A fan's column slips over a thin steel tube and is fixed by one M8 bolt that passes through both. The buyer tightens this bolt by hand, so its head needs a grip.

- Bolt head: ISO 4017, 12.73 to 13 mm across flats, 5.3 mm high. It must itself bear on the 16 mm washer under it; the grip must not touch the washer.
- The grip is fitted at the factory and must stay on for good.
- The bolt squeezes a tube of 25 mm diameter and 0.8 mm wall. Fingers must be able to tighten it firmly, yet not hard enough to crush the tube.
- Dry rooms, bare hands, no sharp edges.
- 300,000 a year.

The tube sets the size. Clamping force follows torque, and for a given finger force torque follows diameter. At 24 mm across, the knob gives a little over half the torque of a 44 mm hand knob.

It is moulded in glass-filled nylon, which keeps its grip on the steel head. The hexagonal pocket is 12.92 mm across flats. Three crush ribs reduce that to about 12.68 mm, so even the smallest head of 12.73 mm is held, and the largest, at 13 mm, also stretches the pocket slightly.

The pocket is 5 mm deep under a 2.4 mm roof. The 5.3 mm head meets the roof and stands out by 0.3 mm, so the knob cannot touch the washer. Six flutes lie over the flats and the lobes over the hexagon's corners, which leaves about 3.5 mm of wall behind the flutes, thinning to 3 mm at the rounded rim of the open face. The lobes are rounded to 1.5 mm for the fingers along their upright edges. That alone would leave the outline of both end faces a square corner, which misses the need for no sharp edges. So this outline is rounded too, to 1 mm at the roof and to 0.5 mm at the open face. The mould's parting line lies 0.5 mm above that face, where the lower radius ends and the knob is widest.

The model, in FreeCAD:

```python
"""Thumb knob. Pressed on the head of the M8 bolt, and small, so that fingers cannot crush the steel tube with it."""

from math import cos, radians, sin, tan

import FreeCAD as App
import Part
from FreeCAD import Vector

DRAFT = 0.6
WALL = 2.4
PRESS = 0.08
CRUSH = 0.15
M8_FLATS = 13
M8_LEAST = 12.73  # the least width across flats of ISO 4017 and ISO 4032, which the crush ribs of a pocket must still grip
THUMB_D = 24
HAND_H = 7.4
HAND_FLUTES = 6
SLOPE = tan(radians(DRAFT))
Z = Vector(0, 0, 1)


def boss(d, root, tip):
    """A drafted boss or core pin, d across at its tip."""
    root_r = d / 2 + SLOPE * abs(tip - root)
    if root < tip:
        return Part.makeCone(root_r, d / 2, tip - root, Vector(0, 0, root))
    return Part.makeCone(d / 2, root_r, root - tip, Vector(0, 0, tip))


def polar(shape, radius, start, count):
    """Copies of a shape, evenly spaced on a circle about Z."""
    moved = shape.translated(Vector(radius, 0, 0))
    return [moved.rotated(Vector(), Z, start + 360 / count * i) for i in range(count)]


def hexagon(flats, z0, z1):
    r = flats / cos(radians(30)) / 2
    corners = [Vector(r * cos(radians(60 * i)), r * sin(radians(60 * i)), z0) for i in range(6)]
    return Part.Face(Part.makePolygon(corners + corners[:1])).extrude(Vector(0, 0, z1 - z0))


def hexagon_ribs(z0, z1):
    """Crush ribs on three flats of a pocket for an M8 head or nut."""
    rib = Part.makeCylinder(0.8 / 2, z1 - z0, Vector(0, 0, z0))
    return polar(rib, M8_LEAST / 2 + 0.4 - CRUSH, 90, 3)


flutes = polar(boss(8, HAND_H, 0), THUMB_D / 2 + 2, 30, HAND_FLUTES)

# turned so that the seam of the cone falls in a flute
knob = boss(THUMB_D, 0, HAND_H).rotated(Vector(), Z, 30).cut(flutes)
knob = knob.makeFillet(1.5, [edge for edge in knob.Edges if edge.BoundBox.ZLength > WALL])
top = max(knob.Faces, key=lambda face: face.CenterOfMass.z)
knob = knob.makeFillet(1, top.Edges)
bottom = min(knob.Faces, key=lambda face: face.CenterOfMass.z)
knob = knob.makeFillet(0.5, bottom.Edges)  # the mould parts at the top of this radius
knob = knob.cut(hexagon(M8_FLATS - PRESS, 0, HAND_H - WALL))
knob = knob.fuse(hexagon_ribs(1, HAND_H - WALL))

result = knob
Part.show(result)
```
